This is the fixed foot of a welding robot arm. Datum: mounting face z = 0 and the upright turning axis.

- Bed plate: four M8 on a 124 mm square, two 6 mm pins at x = ±81.5.
- Drive, lowered in from above: flange resting at z = 146 on liquid gasket, Ø120 barrel below it, tail at z = 34. The cables tied under the tail reach down to z = 7.3. Twelve M5 on Ø132; a 4 mm dowel on that circle, 285° anticlockwise from +y.
- Turning skirt: Ø149 inside, from z = 119 up. A 2.5 mm pin across that seam at −y sets zero.
- Connector plate: 104 × 78 mm on the plane y = 95, centred at z = 46. Six M4 at x = ±46, level with its centre and 33 mm above and below, each with a nylon patch all round that seals its thread. A 76 × 58 mm board on its back must pass inside.
- An earth lead is screwed on inside.

Worst tilting moment 647 N m. IP65, any mounting position. 400 a year.

A hollow column with a box on its side suits a sand casting round one core; 400 a year wouldn't pay for a die. A356 in the T6 temper takes the bolts: 18 kN under a 15 mm washer is 160 MPa.

- The foot is 176 mm across and 14 mm thick. The column is Ø158 at its root, so the bolt pockets clear its wall by 0.6 mm and cut only the root's fillet.
- The top narrows to Ø147, 1 mm inside the turning skirt. Its wall is 3 mm there, and 647 N m bends it to about 14 MPa.
- A 12 mm deep ring inside the top takes the drive's M5 threads.
- The connector's face is 8 mm thick, with a 78 × 64 mm window for the board. A groove 1.5 mm deep round the window squeezes a 2 mm O-ring by 25%, with the plate drawn down on metal. The six M4 holes go through outside that ring, and the screws' patches seal them.
- The earth screw has a machined boss on the floor.

The part in build123d (millimetres):

```python
"""Base."""

import math
from functools import cache
from types import SimpleNamespace as Sizes
from build123d import *

SHOULDER_HEIGHT = 280  # mounting face to J2
J1_SEAM = 118  # above the mounting face
J4_SEAM = 111  # ahead of J3
SEAM_GAP = 1
CAST_FILLET = 3
CAST_STOCK = 2
PRINT_LENGTH = 35
PITCH = {2: 0.4, 3: 0.5, 4: 0.7, 5: 0.8, 6: 1, 8: 1.25, 12: 1}
CLEAR = {2: 2.4, 3: 3.4, 4: 4.5, 5: 5.5, 6: 6.6, 8: 9}
DOWEL_D, DOWEL_LENGTH = 4, 10
LEAD_IN = 0.5
MARK_D = 2.5
MARK_DEPTH = 2.5
EARTH_SCREW, EARTH_LENGTH = 4, 6
BASE_EARTH, BASE_EARTH_BOSS = (34, 36, 12), 14  # on a boss of the floor, behind the connector's window
THICK_BUNDLE = 16
HOUSING_FLANGE = 8
INPUT_END = 7
HOUSING_END = 9
BUSH_LENGTH = 2.5
SEAT_DOWEL = 285
ENCODER_RING, ENCODER_GAP, READER = 5, 1, 3  # the reader scans each ring all round, and bears 0.4 more or less of gap
TUBE_BEARING = 4
CAP_BEARING = BUSH_LENGTH + 1.5
CAP_LEDGE = CAP_BEARING + TUBE_BEARING + ENCODER_RING + ENCODER_GAP
CAP_HEIGHT = CAP_LEDGE + READER + ENCODER_GAP + ENCODER_RING + 1
MOTORS = {  # each is wound to give its lasting torque up to its rpm, where its back EMF is 136 V or less of the 200; kt in N m an ampere
    115: Sizes(od=115, stack=25, ends=6.5, gap=87, bore=72, rim=2.8, slots=24, poles=28, torque=4.3, rpm=3000, kt=0.75, core=1.6, grams=(549, 370, 367)),
    100: Sizes(od=100, stack=20, ends=6, gap=75, bore=62, rim=2.5, slots=24, poles=28, torque=3.2, rpm=3000, kt=0.75, core=1.6, grams=(380, 250, 226)),
    85: Sizes(od=85, stack=13, ends=5.5, gap=63, bore=51, rim=2.2, slots=18, poles=20, torque=1.4, rpm=4000, kt=0.55, core=1.6, grams=(164, 168, 120)),
    60: Sizes(od=60, stack=13, ends=4.5, gap=45, bore=37, rim=1.8, slots=18, poles=20, torque=0.65, rpm=3000, kt=0.75, core=1.25, grams=(88, 46, 52)),
}
TAILS = {  # all that follows the rotor shaft's tail: bearing and flats; the cable tube with its bearing; brake; encoders; the bracket's screws and their threads' depth
    35: Sizes(d=35, race=47, bearing="6807", flats=33, end=32.5, bore=29, tube=25, tube_bore=23, tube_race=32, tube_bearing="6705",
              brake=92, thick=19, pcd=82, m=4, screw=45, sunk=5, torque=3.5, grams=480, ring=50, reader=75, bracket=20.5, stud=5.25),
    25: Sizes(d=25, race=37, bearing="6805", flats=23.4, end=23, bore=21, tube=20, tube_bore=18, tube_race=27, tube_bearing="6704",
              brake=72, thick=14, pcd=64, m=3, screw=40, sunk=4, torque=1.5, grams=260, ring=40, reader=57, bracket=33, stud=5.75),
    20: Sizes(d=20, race=32, bearing="6804", flats=18.8, end=18.4, bore=16, tube=15, tube_bore=13, tube_race=21, tube_bearing="6702",
              brake=56, thick=14, pcd=49, m=3, screw=40, sunk=4, torque=0.6, grams=150, ring=32, reader=42, bracket=15.5, stud=5.75),
}


def drive(motor, tail, **reducer):
    """A reducer's sizes, with the levels of all that is stacked behind it."""
    d = Sizes(motor=MOTORS[motor], tail=TAILS[tail], **reducer)
    d.input = -d.depth - INPUT_END
    d.stack_top = -d.depth - 2 - d.motor.ends
    d.stack_foot = d.stack_top - d.motor.stack
    d.floor = d.stack_foot - d.motor.ends - 1.5
    d.end = d.floor - HOUSING_END
    d.brake_back = d.end - d.tail.thick
    d.back = d.brake_back - CAP_HEIGHT
    d.reader = d.back + CAP_LEDGE
    d.tube_end = d.back + CAP_BEARING + 0.3
    return d


DRIVES = {
    40: drive(115, 35, ratio=160, rated=294, tilt=849, od=160, track=161, flange=14, holding=20, pcd=146, n=12, m=6, screw=35, body=132, barrel=137, depth=40, bore=46, shaft=55, in_d=64, in_pcd=55, in_m=4,
              out_z=30, out_d=112, out_pcd=88, out_n=12, out_m=6, out_screw=20, collar=68, collar_pcd=62, collar_m=3, hub=12, grams=(4200, 1350, 660)),
    32: drive(100, 35, ratio=160, rated=178, tilt=580, od=147, track=148, flange=11, holding=16, pcd=132, n=12, m=5, screw=30, body=115, barrel=120, depth=32.5, bore=36, shaft=44, in_d=54, in_pcd=45, in_m=4,
              out_z=25, out_d=97, out_pcd=72, out_n=12, out_m=5, out_screw=25, collar=56, collar_pcd=50, collar_m=3, hub=18, grams=(3060, 900, 400)),
    25: drive(85, 25, ratio=160, rated=87, tilt=258, od=115, track=116, flange=9, holding=16, pcd=102, n=12, m=4, screw=25, body=90, barrel=95, depth=27.5, bore=29, shaft=35, in_d=42, in_pcd=35.5, in_m=3,
              out_z=21, out_d=76, out_pcd=57, out_n=12, out_m=4, out_screw=16, collar=45, collar_pcd=41, collar_m=2, hub=10, grams=(1428, 420, 200)),
    20: drive(60, 20, ratio=100, rated=40, tilt=187, od=95, track=95, flange=7, holding=12, pcd=84, n=12, m=3, screw=20, body=74, barrel=78, depth=25.5, bore=21, shaft=26, in_d=34, in_pcd=27.5, in_m=3,
              out_z=19, out_d=62, out_pcd=46, out_n=8, out_m=4, out_screw=16, collar=35, collar_pcd=31, collar_m=2, hub=10, grams=(938, 276, 120)),
    17: drive(60, 20, ratio=100, rated=24, tilt=124, od=84, track=85, flange=7, holding=12, pcd=74, n=12, m=3, screw=20, body=64, barrel=68, depth=28.5, bore=19, shaft=24, in_d=34, in_pcd=27.5, in_m=3,
              out_z=20, out_d=54, out_pcd=40, out_n=12, out_m=3, out_screw=10, collar=32, collar_pcd=28, collar_m=2, hub=5.5, grams=(680, 200, 120)),
}
BASE_TOP, J4_SUNK = 146, 35  # J1's drive stands on a spigot inside the shoulder; J4's lies sunk in the forearm's root
J4_FACE = J4_SEAM + J4_SUNK


def mount(face, toward, across):
    """A drive's place on a link: the middle of the face that its housing lies on, the way to its output, and its x."""
    return Plane(Vector(face) + Vector(toward) * HOUSING_FLANGE, across, toward)


J1 = Sizes(size=32, seat=mount((0, 0, BASE_TOP), (0, 0, 1), (0, 1, 0)), hub=mount((BASE_TOP - SHOULDER_HEIGHT, 0, 0), (1, 0, 0), (0, 1, 0)), bundle=THICK_BUNDLE, raised=0)
J4 = Sizes(size=20, seat=mount((J4_FACE, 0, 0), (-1, 0, 0), (0, -1, 0)), hub=mount((J4_FACE, 0, 0), (-1, 0, 0), (0, -1, 0)))
FOOT, FOOT_CORNER, FOOT_THICK, FOOT_FILLET = 176, 35, 14, 8
FOOT_BOLTS, FOOT_BOLT, FOOT_SEAT, FOOT_POCKET = 124, 8, 11, 16
FOOT_PINS, FOOT_PIN, FOOT_PIN_DEPTH = 163, 6, 8  # two dowel holes from below
COLUMN_D, COLUMN_DRAFT, BASE_WALL, BASE_FLOOR = 154.5, 1, 5.5, 6
BOX_WIDTH, BOX_ROOM, BOX_FACE, BOX_TOP, BOX_WALL = 106, 98, 95, 87, 8  # the connector box at the rear
PLATE_LEVEL = 46
PLATE_SCREW = 4
PLATE_SCREWS, WINDOW = (92, 33), (78, 64, 6)  # pitch across and up; width, height, corner
PLATE_SEAL_LINE = (82.6, 69.6, 8.5)
PLATE_GROOVE = (2.6, 1.5)
NOSE_SEAL = 100
NOSE_SEAL_WIDTH = 7


def ring_of(pcd, count, start=0):
    """Points of a bolt circle."""
    return [(pcd / 2 * math.cos(a := math.radians(start + 360 * k / count)), pcd / 2 * math.sin(a)) for k in range(count)]


def turned(*steps):
    """A round body about z, through points (diameter, z) of its section."""
    with BuildPart() as part:
        with BuildSketch(Plane.XZ):
            Polygon(*[(d / 2, z) for d, z in steps], align=None)
        revolve(axis=Axis.Z)
    return part.part


def rod(d, start, end):
    """A cylinder along z, for bores and bosses."""
    return Solid.make_cylinder(d / 2, abs(end - start), Plane.XY.offset(min(start, end)))


def at_angles(pcd, *angles):
    return [point for angle in angles for point in ring_of(pcd, 1, angle)]


def rods(d, start, end, points):
    return [Pos(*point) * rod(d, start, end) for point in points]


def blind_thread(m, depth, top, point):
    """A tapped hole down from a level, with the drill's way three pitches deeper."""
    core, end = m - PITCH[m], top - depth - 3 * PITCH[m]
    return Pos(*point) * turned((0, top + 1), (m, top + 1), (m, top - depth), (core, top - depth), (core, end), (0, end - 0.18 * core))


def ring_depth(joint):
    """The solid ring in a link that takes a drive's screws."""
    return 2 * DRIVES[joint.size].m + 2


def seat_cuts(joint):
    """The bore, the tapped holes and the dowel's hole that take a drive."""
    d, foot = DRIVES[joint.size], -HOUSING_FLANGE - ring_depth(joint)
    top = -HOUSING_FLANGE
    cuts = [turned((0, top + 1), (d.barrel + 2 * LEAD_IN + 2, top + 1), (d.barrel, top - LEAD_IN), (d.barrel, foot - 1), (0, foot - 1))]
    cuts += rods(d.m, foot - 1, top + 1, ring_of(d.pcd, d.n)) + rods(DOWEL_D + 0.1, top - DOWEL_LENGTH / 2 - 0.5, top + 1, at_angles(d.pcd, SEAT_DOWEL))
    if joint is J4:
        mouth = J4_SUNK - SEAM_GAP + top
        step = mouth - NOSE_SEAL_WIDTH - LEAD_IN
        cuts.append(turned((0, mouth + 1), (NOSE_SEAL + 2 * LEAD_IN + 2, mouth + 1), (NOSE_SEAL, mouth - LEAD_IN), (NOSE_SEAL, step), (d.od + 1, step), (d.od + 1, top), (0, top)))
    return [joint.seat * cut for cut in cuts]


def column_d(z):
    return COLUMN_D + 2 * (J1_SEAM - z) * math.tan(math.radians(COLUMN_DRAFT))


BOX = Plane((0, BOX_FACE, PLATE_LEVEL), (-1, 0, 0), (0, 1, 0))  # the connector box's face


def plate_screws():
    return [(side * PLATE_SCREWS[0] / 2, k * PLATE_SCREWS[1]) for side in (1, -1) for k in (-1, 0, 1)]


def beside_seal(by):
    """Width, height and corner of a line that runs beside the plate's O-ring."""
    width, height, corner = PLATE_SEAL_LINE
    return width + 2 * by, height + 2 * by, corner + by


def foot_bolts():
    return [(x * FOOT_BOLTS / 2, y * FOOT_BOLTS / 2) for x in (1, -1) for y in (1, -1)]


@cache
def base_outside(stock=0):
    spigot = DRIVES[J1.size].od + 2 * stock
    with BuildPart() as part:
        with BuildSketch(Plane.XY.offset(-stock)) as foot:
            Rectangle(FOOT, FOOT)
            chamfer(foot.vertices(), FOOT_CORNER)
            fillet(foot.vertices(), 3)
        extrude(amount=FOOT_THICK + stock, taper=COLUMN_DRAFT + 0.5)
        with BuildSketch(Plane.XZ) as column:
            root = column_d(FOOT_THICK) / 2
            Polygon((0, 1), (root + FOOT_FILLET, 1), (root + FOOT_FILLET, FOOT_THICK), (root, FOOT_THICK), (column_d(J1_SEAM + stock) / 2, J1_SEAM + stock),
                    (spigot / 2 + stock / 4, J1_SEAM + stock), (spigot / 2, BASE_TOP + stock), (0, BASE_TOP + stock), align=None)
            fillet(column.vertices().sort_by_distance((root, FOOT_THICK, 0))[0], FOOT_FILLET - 1)
        revolve(axis=Axis.Z)
        with BuildSketch(Plane.XY.offset(-stock)):
            with Locations((0, 30)):
                RectangleRounded(BOX_WIDTH + 2, BOX_FACE + 8 - 30, 2, align=(Align.CENTER, Align.MIN))
        extrude(amount=BOX_TOP + stock, taper=COLUMN_DRAFT)
        slope = Rot(COLUMN_DRAFT * bool(stock), 0, 0)
        add(Pos(0, BOX_FACE + stock, BOX_TOP) * slope * Solid.make_box(200, 50, 300, Plane((-100, 0, -150))), mode=Mode.SUBTRACT)
    return part.part


@cache
def base_hollow():
    d, foot = DRIVES[J1.size], BASE_TOP - ring_depth(J1)
    inner, neck, mouth = COLUMN_D - 2 * BASE_WALL, d.pcd + d.m + 4, d.barrel - 2 * CAST_STOCK
    with BuildPart() as part:
        with BuildSketch(Plane.XY.offset(BASE_FLOOR + 0.5)):
            Rectangle(BOX_ROOM, BOX_FACE - BOX_WALL, align=(Align.CENTER, Align.MIN))
        extrude(amount=BOX_TOP - 2 * BASE_FLOOR + 0.5)
        fillet(part.edges(), CAST_FILLET - 0.5)
        add(turned((0, BASE_FLOOR), (inner - 3, BASE_FLOOR), (inner + 3, BASE_FLOOR + 3), (inner, J1_SEAM - 14), (neck, J1_SEAM - 6), (neck, foot - 2), (neck - 4, foot),
                   (mouth, foot), (mouth - 2, BASE_TOP + PRINT_LENGTH), (0, BASE_TOP + PRINT_LENGTH)))
        with BuildSketch(Plane.XY.offset(BASE_EARTH[2] + CAST_STOCK)):
            with Locations(BASE_EARTH[:2]):
                Circle(BASE_EARTH_BOSS / 2)
        extrude(amount=-BASE_EARTH[2], taper=-5, mode=Mode.SUBTRACT)
        fillet(part.edges(Select.NEW), CAST_FILLET)
    return part.part


@cache
def make_base():
    with BuildPart() as base:
        add(base_outside())
        add(base_hollow(), mode=Mode.SUBTRACT)
        add(seat_cuts(J1), mode=Mode.SUBTRACT)
        chamfer(base.faces().sort_by(Axis.Z)[-1].outer_wire().edges(), LEAD_IN)
        add(rods(FOOT_POCKET, FOOT_SEAT, 40, foot_bolts()) + rods(CLEAR[FOOT_BOLT], -1, 20, foot_bolts()), mode=Mode.SUBTRACT)
        add(rods(FOOT_PIN, -1, FOOT_PIN_DEPTH, ring_of(FOOT_PINS, 2)), mode=Mode.SUBTRACT)
        add(rods(MARK_D, J1_SEAM - MARK_DEPTH, J1_SEAM + 1, [(0, -COLUMN_D / 2)]), mode=Mode.SUBTRACT)
        add(rods(BASE_EARTH_BOSS + 2, BASE_EARTH[2], BASE_EARTH[2] + CAST_STOCK + 1, [BASE_EARTH[:2]]), mode=Mode.SUBTRACT)
        add(blind_thread(EARTH_SCREW, EARTH_LENGTH + 1, BASE_EARTH[2], BASE_EARTH[:2]), mode=Mode.SUBTRACT)
        with BuildSketch(BOX):
            RectangleRounded(*WINDOW)
        extrude(amount=-BOX_WALL - 1, mode=Mode.SUBTRACT)
        with BuildSketch(BOX):
            RectangleRounded(*beside_seal(PLATE_GROOVE[0] / 2))
            RectangleRounded(*beside_seal(-PLATE_GROOVE[0] / 2), mode=Mode.SUBTRACT)
        extrude(amount=-PLATE_GROOVE[1], mode=Mode.SUBTRACT)
        with Locations(BOX):
            with Locations(*plate_screws()):
                Hole(PLATE_SCREW / 2, BOX_WALL + 1)
    return base.part


result = make_base()
```
